- Hinged lid of a pool robot's filter basket, opened with one wet hand.
- Datum: the middle of the basket's mouth at rim height; y toward the latch.
- Mouth: 270 × 126.5 mm outside its 2.2 mm wall, corners R20.
- Hinge: 3 mm pins fixed in the basket, at y −75.3, z 5, reaching inward from knuckles at x ±90.5 to x ±85. The lid swings 270°.
- Latch slot in the 2.5 mm rim: x ±16.5, y 63.4 to 67, 14 mm deep; the rim is open behind its middle 20 mm for a thumb.
- Carrying handle: lugs and pins reach in to x ±133.2 at y 0, up to z 10.5. Folded down, its bow lies round the latch end, from y 67 outward and up to z 12.5.
- Filter insert: its two lifting tabs stand inside the lid up to z 7.5, at x ±129.9 to ±131.6 and y 12 to 36, or y −12 to −36 when it is in the other way round.
- A hatch above leaves 14.7 mm over the rim and holds the lid down.
- With a blocked filter, 2.4 kPa pushes from inside.
- Air must escape when it is put in water. 100,000 a year.

A blocked filter pushes up with 2.4 kPa × 0.034 m² = 82 N. The hatch above can take that, so the lid rises 14.5 mm to a broad flat top just under it. The 2.2 mm walls slope in from the mouth to that top, and notches at both ends clear the handle's lugs.

Moulded polypropylene suits a latch that is bent at every emptying. The tongue is 32 mm wide and about 1.3 mm thick, and catches 0.8 mm under the rim. Bending that far over 8.6 mm strains it by about 2%. A thumb reaches it through the gap in the rim and pinches it against a tab in a dent of the lid; the same movement then lifts the lid.

Two knuckles turn on the fixed pins in 3.25 mm holes, formed by slides. Four 6 mm holes near the corners let air bubble out, so the basket fills.

The model, in build123d:

```python
"""Basket lid. The brief's datum lies at (0, 87.75, 198) here; the axes run the same way."""

import math
from build123d import *

SIDES = (1, -1)  # left, right
ENDS = (-1, 1)  # front, rear
DRAFT = math.tan(math.radians(0.7))
PIN_PLAY = 0.25
BASKET_X = 135
BASKET_Y = (24.5, 151)
BASKET_Z = (52, 198)
BASKET_R = 20
BASKET_WALL = 2.2
BASKET_TAPER = 0.026
BASKET_MID = sum(BASKET_Y) / 2
BASKET_PIN = 3
LID_PIN_X = 90
LID_PIN_Y = 12.5
LID_PIN_Z = 203
KNUCKLE = 4.8
LID_TOP_Z = BASKET_Z[1] + 14.5
LATCH_HALF = 16


def outline(points, radii=0, z=0, plane=Plane.XY):
    """A closed polygon with rounded corners, at height z above a plane."""
    corners = [plane.from_local_coords((u, v, z)) for u, v in points]
    radii = radii if isinstance(radii, (tuple, list)) else [radii] * len(corners)
    turns = []
    for k, (p, r) in enumerate(zip(corners, radii)):
        a, b = (corners[k - 1] - p).normalized(), (corners[(k + 1) % len(corners)] - p).normalized()
        half = math.radians(a.get_angle(b)) / 2
        turns.append((p + a * (r / math.tan(half)), p + (a + b).normalized() * (r / math.sin(half) - r), p + b * (r / math.tan(half))) if r else (p,))
    edges = []
    for turn, following in zip(turns, turns[1:] + turns[:1]):
        edges += [Edge.make_three_point_arc(*turn)] if len(turn) > 1 else []
        edges.append(Edge.make_line(turn[-1], following[0]))
    return Wire(edges)


def inset(points, by):
    """The polygon with each side moved inward."""
    corners = [Vector(p) for p in points]
    sense = math.copysign(1, sum(a.cross(b).Z for a, b in zip(corners, corners[1:] + corners[:1])))
    normals = [Vector(0, 0, sense).cross((b - a).normalized()) for a, b in zip(corners, corners[1:] + corners[:1])]
    return [tuple(p + (m + n) * (by / (1 + m.dot(n))))[:2] for p, m, n in zip(corners, normals[-1:] + normals, normals)]


def rectangle(x0, x1, y0, y1):
    return [(x0, y0), (x1, y0), (x1, y1), (x0, y1)]


def stepped(points, radii, levels, plane=Plane.XY):
    """A ruled loft of one outline through levels of (height, inset)."""
    radii = radii if isinstance(radii, (tuple, list)) else [radii] * len(points)
    return Solid.make_loft([outline(inset(points, by), [r and max(r - by, 0.3) for r in radii], z, plane) for z, by in levels], ruled=True)


def drafted(points, z0, z1, radii=0, by=0, slope=DRAFT, plane=Plane.XY):
    """A prism that narrows from z0 toward z1."""
    return stepped(points, radii, [(z0, by), (z1, by + abs(z1 - z0) * slope)], plane)


def prism(points, z0, z1, radii=0, plane=Plane.XY):
    return Solid.extrude(Face(outline(points, radii, z0, plane)), plane.z_dir * (z1 - z0))


def post(at, d, z0, z1, slope=DRAFT, plane=Plane.XY):
    """A round boss or core pin, d across at z0, that narrows toward z1."""
    start = Plane(plane.from_local_coords((*at, z0)), x_dir=plane.x_dir, z_dir=plane.z_dir * math.copysign(1, z1 - z0))
    return Solid.make_cone(d / 2, d / 2 - abs(z1 - z0) * slope, abs(z1 - z0), start) if slope else Solid.make_cylinder(d / 2, abs(z1 - z0), start)


def hole(at, d, z0, z1, plane=Plane.XY):
    return post(at, d, z0, z1, 0, plane)


def cut(*solids):
    add(list(solids), mode=Mode.SUBTRACT)


def both(*solids):
    """Features of the left side, with their twins on the right."""
    return [*solids, *(s.mirror(Plane.YZ) for s in solids)]


def basket_outline(z, by=0):
    by += (BASKET_Z[1] - z) * BASKET_TAPER
    return rectangle(-BASKET_X + by, BASKET_X - by, BASKET_Y[0] + by, BASKET_Y[1] - by)


def basket_lid_body(off):
    high = BASKET_Z[1]
    return stepped(basket_outline(high), BASKET_R, [(high - off, off), (high + 3, 0.05 + off), (high + 10 - 0.6 * off, 1.5 + 0.9 * off), (LID_TOP_Z - off, 13 + 0.2 * off)])


LATCH_ROOT = BASKET_Z[1] + 6
LID_VENTS, LID_VENT = [(s * 110, BASKET_MID + e * 35) for e in ENDS for s in SIDES], 6  # wide enough for the air to bubble out

high, rear = BASKET_Z[1], BASKET_Y[1]
dent = lambda off: drafted(rectangle(-42 - off, 42 + off, rear - 22 - off, rear + 20), high + 16, LATCH_ROOT + 2 - off, 4 + off, slope=0.25)
notch = lambda off: both(drafted(rectangle(132.4 - off, 150, BASKET_MID - 6.5 - off, BASKET_MID + 6.5 + off), high + 16, high - 3))
knuckle = rectangle(LID_PIN_Y - 3.3, BASKET_Y[0] + 1.7, LID_PIN_Z - 3.3, LID_PIN_Z + 3.3)
with BuildPart() as part:
    add(basket_lid_body(0))
    cut(dent(0), *notch(0), basket_lid_body(BASKET_WALL).cut(dent(BASKET_WALL), *notch(BASKET_WALL)))
    add(both(prism(knuckle, LID_PIN_X - KNUCKLE, LID_PIN_X, (3.2, 0, 0, 3.2), Plane.YZ)))
    latch = [(-1.5, 8), (3.2, 8), (3.4, -2.6), (4.5, -2.6), (4.5, -3.1), (3.3, -7.5), (2.1, -7.5), (1.95, 6), (0.2, 6), (0.05, 0), (-1.5, 0)]
    add(prism([(rear + u, high + v) for u, v in latch], -LATCH_HALF, LATCH_HALF, 0, Plane.YZ))
    add(drafted(rectangle(-LATCH_HALF + 0.5, LATCH_HALF - 0.5, rear - 3.2, rear - 1.2), LATCH_ROOT + 1, LID_TOP_Z, 0.5))  # a tab for the finger that pinches against the thumb
    cut(*both(hole((LID_PIN_Y, LID_PIN_Z), BASKET_PIN + PIN_PLAY, LID_PIN_X - KNUCKLE - 1, LID_PIN_X + 1, Plane.YZ)))
    cut(*[hole(p, LID_VENT, high + 5, LID_TOP_Z + 1) for p in LID_VENTS])

result = part.part
```
